A 19.93 mm piston rod leaves a 50 mm air cylinder through this cap, which seals the cylinder at 10 bar and steadies the rod. All heights run inward from the face on the retaining circlip. The housing is 51 mm wide to 1.5 mm, then a 30° cone leads to the 50 mm bore, sealed by a 47 x 1.5 O-ring.

The rod runs in a bush 24.05 mm across and 6.5 mm long, and in a 20 x 26 x 3.6 lip seal whose wiper stands 1.3 mm out of its heel. A rubber bumper sits on the 6 mm level, with a snap bead 27.6 mm inside and 1.4 mm thick, and a 32 mm bore above. The piston touches it at 10.5 mm and needs a metal stop 1.5 mm later. Outward there is 4.5 mm of room, inside a circlip that leaves 41 mm clear. The bumper passes on up to 7 kN. Yearly need: 1,500.

Rod, bush, seal and cylinder must share one axis. The pilot, bush seat and seal groove are therefore turned in one chucking, from 6061-T6 bar, and the cap is then anodised.

The 24 mm bush seat opens on the pressure side and is 6.5 mm deep. A 1.5 mm web with a 20.5 mm hole stops the bush and separates it from the seal. The seal groove is 26 mm across and 4 mm wide, and a 23 mm opening 1.5 mm deep gives the wiper lip its room.

Outside, a 49.92 mm pilot centres the cap in the bore, and the 50.7 mm flange rests between cone and circlip. The O-ring groove floor of 47.6 mm gives 20% squeeze. The bumper snaps over a 30 mm lip onto a 28 mm neck. This hub ends at 9 mm and is the hard stop. The 37 mm boss uses the full 4.5 mm outward, which gives the seal its depth.

The part in CadQuery (millimetres):

```python
"""Front cap."""

import math
import cadquery as cq

BORE = 50
LEAD_ANGLE = 30  # lead-ins that a seal passes
LEAD_SLOPE = math.tan(math.radians(LEAD_ANGLE))
EDGE = 0.5  # broken edges and the mouths of holes
SMALL_EDGE = 0.3
CAP_SEAT_D = 51  # wider than the cap's O-ring, which passes the circlip groove untouched
CAP_D = CAP_SEAT_D - 0.3  # the flange, held between the circlip and the seat's cone
CAP_FLANGE = 1.6
CAP_PILOT_D = BORE - 0.08  # the cylinder's own bore centres the cap
CAP_PILOT_Z = CAP_FLANGE + (CAP_D - CAP_PILOT_D) / 2 / LEAD_SLOPE
CAP_T = 6
CAP_LEAD = 0.5
BOSS_D = 37
BOSS_R = 1
FRONT_BOSS_H = 4.5
CAP_GROOVE_D = 47.6  # the O-ring stands 50.6 across, and the bore squeezes it by 20%
CAP_GROOVE_W = 2
CAP_GROOVE_Z = 2.8
NECK_D = 28  # the bumper snaps in here
NECK_H = 1.5
LIP_D = 30
HUB_H = 3
ROD_CLEAR_D = 20.5
ROD_SEAL_D = 26
ROD_GROOVE_W = 4
ROD_GROOVE_Z = -3
WIPER_ROOM_D = 23
ROD_BUSH_SEAT_D = 24
ROD_BUSH_L = 6.5


def half_section(*points):
    """A sketch through (diameter, height) points, to revolve about Z."""
    return cq.Workplane("XZ").polyline([(d / 2, z) for d, z in points]).close()


def ring_section(inner_d, outer_d, z, width):
    """Section of a groove or a plain ring, from height z up."""
    return half_section((inner_d, z), (outer_d, z), (outer_d, z + width), (inner_d, z + width))


def counterbore(d, depth):
    """A flat-bottomed seat from z = 0 down, with a broken mouth."""
    section = half_section((0, 0), (d + 2 * SMALL_EDGE, 0), (d, -SMALL_EDGE), (d, -depth), (0, -depth))
    return section.revolve(360, (0, 0), (0, 1))


def cap_blank(boss_h):
    """The cap before it is bored: boss, flange, pilot with its O-ring groove, and the hub for the bumper."""
    section = half_section((0, -boss_h), (BOSS_D, -boss_h), (BOSS_D, 0), (CAP_D, 0), (CAP_D, CAP_FLANGE),
                           (CAP_PILOT_D, CAP_PILOT_Z), (CAP_PILOT_D, CAP_T - CAP_LEAD), (CAP_PILOT_D - 2 * CAP_LEAD * LEAD_SLOPE, CAP_T),
                           (NECK_D, CAP_T), (NECK_D, CAP_T + NECK_H), (LIP_D, CAP_T + NECK_H), (LIP_D, CAP_T + HUB_H), (0, CAP_T + HUB_H))
    groove = ring_section(CAP_GROOVE_D, CAP_D, CAP_GROOVE_Z, CAP_GROOVE_W).revolve(360, (0, 0), (0, 1))
    return (
        section.revolve(360, (0, 0), (0, 1))
        .cut(groove)
        .faces("<Z").edges().fillet(BOSS_R)
        .faces(">Z").edges().chamfer(EDGE)
    )


rod_groove = cq.Workplane("XY", origin=(0, 0, ROD_GROOVE_Z)).circle(ROD_SEAL_D / 2).extrude(ROD_GROOVE_W)
bush_seat = counterbore(ROD_BUSH_SEAT_D, ROD_BUSH_L).translate((0, 0, CAP_T + HUB_H))
wiper_room = (
    counterbore(WIPER_ROOM_D, FRONT_BOSS_H + ROD_GROOVE_Z)
    .rotate((0, 0, 0), (1, 0, 0), 180)
    .translate((0, 0, -FRONT_BOSS_H))
)

result = (
    cap_blank(FRONT_BOSS_H)
    .faces(">Z").workplane(origin=(0, 0, 0)).hole(ROD_CLEAR_D)
    .cut(bush_seat)
    .cut(rod_groove)
    .cut(wiper_room)
)
```
